Three gears in a shuttle's fork turn on fixed 11.97 mm shafts, and each must be kept in its place along the shaft. This part fills the long side.

Measured along the shaft from the beam's inner face, the gear begins at 66 mm. Leave it 0.3 mm of end play on this side. A bronze bush, 12 mm inside and 16 mm outside, ends flush with the gear's side, where the gear's bore is chamfered to 17 mm; only the bush may rub. The gear is a spur gear, so it gives no steady side thrust. A rack passes 14 mm from the shaft's axis. 300 a year, dry and indoors.

With no steady thrust to carry, a plain sleeve is enough: 6061-T6 tube, sawn to 66 - 0.3 = 65.7 mm.

Tube of 15.875 mm with a 1.6 mm wall has a 12.7 mm bore, so it slips over the shaft with 0.7 mm to spare. Even hanging on the shaft, its end face reaches no further than 8.3 mm from the axis, inside the gear's chamfer, so it meets the bush and never the steel gear. The rack passes 6 mm away.

The sleeve is tumbled to take off the saw's burrs, which would use up the end play.

CAD program (OpenSCAD, mm):

```openscad
// Doubler spacer.

$fn = 96;

FORK_FACE = 12;
DOUBLER_FACE = 25;
BEAM_Y = 72;
SPACER = [15.875, 1.6];
GEAR_PLAY = 0.3;
eps = 0.01;

DOUBLER_Y = (DOUBLER_FACE - FORK_FACE) / 2;
SPACER_L = BEAM_Y + DOUBLER_Y - DOUBLER_FACE / 2 - GEAR_PLAY;
bore = SPACER[0] - 2 * SPACER[1];
outside = SPACER[0];
length = SPACER_L;

difference() {
    cylinder(d = outside, h = length);
    translate([0, 0, -eps])
        cylinder(d = bore, h = length + 2 * eps);
}
```
